Inside a transformer, the neutral bar has to be joined to the terminal stem in the cover. The two can move a few millimetres against each other, as the core is lowered and as it settles, and neither may be strained.

Take the stem's axis and the underside of its collar as datum. The stem is M12 and points down; the joint is clamped against the collar with a 24 mm washer. The bar, 30 x 5 mm copper, stands upright. Its outer face is 23 mm from the axis, toward the tank wall, and its top is 48 mm below the collar. The wall is 72 mm from the axis.

The link carries up to 250 A steadily, the terminal's rating, and 9 kA for 2 s, in hot oil. One per unit, 600 a year.

A solid strip of this section would lever on the stem and its porcelain. I split the 5 mm thickness into 25 soft copper foils of 0.2 mm. Loose foils bend separately, so the pack is 25² = 625 times softer. Only the ends are pressure-welded solid, where they are joined.

At 30 x 5 mm the section matches the bar: 250 / 150 = 1.7 A/mm².

The link laps 20 mm of the bar's outer face, for brazing. It then rises, bows 12 mm outward and turns in under the collar. The bow gives it spare length for movement up and down, and toward the wall and back. Its outermost face is 40 mm from the stem's axis, which leaves 32 mm to the wall. Bends have an 8 mm inside radius. The flat end has a 13.5 mm hole for the M12 stem and ends 15 mm beyond its axis.

As drawn, the link misses one need. Along the bar's 30 mm width the foils are hardly softer than a solid strip. Lining up the bar with the stem before the joint is clamped takes out only the first error; the core is lowered and settles afterwards, and a shift that way strains the stem and its porcelain. The loose part must become flat copper braid, which gives in every direction, with the same 150 mm² of copper and both ends still pressed solid to 30 x 5 mm. Braid is about half air, so it will be some 10 mm thick. If the extra 5 mm lies on the outside of the bow, 27 mm is left to the wall.

CAD program (FreeCAD, mm):

```python
"""Neutral flexible.

x points toward the tank wall and z up. The stem's axis is at x = 140, y = 0, and the underside of its collar at z = 889.
"""

import math

import FreeCAD as App
import Part
from FreeCAD import Vector

RIM_TOP = 911
STOP_H = 6
COVER_T = 6
COVER_Z = RIM_TOP + STOP_H
COVER_TOP = COVER_Z + COVER_T
LV_X = 140
NEUTRAL = dict(m=12)  # bushing 1/250
CUSHION_T = 2
INNER_H = 20
COLLAR_H = 12
COLLAR_IN = 6
INNER_TOP = -COVER_T - CUSHION_T
COLLAR_Z = INNER_TOP - INNER_H + COLLAR_IN - COLLAR_H
BAR_T = 5
NEUTRAL_W = 30
STAR_X = 153
TAB_Z = COVER_TOP + COLLAR_Z - BAR_T / 2
FLEX_Z = 821
FLEX_BOW_Z = 850
FLEX_BOW = 12
FLEX_R = 8
CLEAR = {4: 4.5, 6: 6.6, 8: 9, 10: 11, 12: 13.5, 16: 18, 20: 21}


def folded(path, thickness, radius):
    """The edge of a sheet that is bent along a centre line, with that inside radius."""
    points = [Vector(x, 0, z) for x, z in path]
    r = radius + thickness / 2

    def shifted(point, direction, distance):
        return point + Vector(-direction.z, 0, direction.x) * distance

    edges = []
    starts = []
    ends = []
    for distance in (-thickness / 2, thickness / 2):
        last = shifted(points[0], (points[1] - points[0]).normalize(), distance)
        starts.append(last)
        for a, b, c in zip(points, points[1:], points[2:]):
            u = (b - a).normalize()
            v = (c - b).normalize()
            half = u.getAngle(v) / 2
            reach = r * math.tan(half)
            centre = b + (v - u).normalize() * (r / math.cos(half))
            p = shifted(b - u * reach, u, distance)
            q = shifted(b + v * reach, v, distance)
            middle = centre + (b - centre).normalize() * (p - centre).Length
            edges.append(Part.LineSegment(last, p).toShape())
            edges.append(Part.Arc(p, middle, q).toShape())
            last = q
        end = shifted(points[-1], (points[-1] - points[-2]).normalize(), distance)
        edges.append(Part.LineSegment(last, end).toShape())
        ends.append(end)
    edges.append(Part.LineSegment(*starts).toShape())
    edges.append(Part.LineSegment(*ends).toShape())
    return Part.Face(Part.Wire(Part.sortEdges(edges)[0]))


def flexible_path(face, width):
    """Up from its lap on a riser, out in a bow, and in under the collar of a stem."""
    x = face + BAR_T / 2
    return [(x, FLEX_Z), (x, FLEX_BOW_Z), (x + FLEX_BOW, FLEX_BOW_Z + FLEX_BOW), (x + FLEX_BOW, TAB_Z), (LV_X - width / 2, TAB_Z)]


NEUTRAL_FLEX_PATH = flexible_path(STAR_X + 2 * BAR_T, NEUTRAL_W)


def foil_pack(path, width):
    """25 soft foils, pressure-welded solid at both ends and loose between; drawn as the room that they fill"""
    profile = folded(path, BAR_T, FLEX_R)
    return profile.translated(Vector(0, -width / 2, 0)).extrude(Vector(0, width, 0))


path = NEUTRAL_FLEX_PATH
width = NEUTRAL_W
m = NEUTRAL["m"]

link = foil_pack(path, width)
hole = Part.makeCylinder(CLEAR[m] / 2, 2 * BAR_T, Vector(LV_X, 0, TAB_Z - BAR_T))
link = link.cut(hole)

result = link
Part.show(result)
```
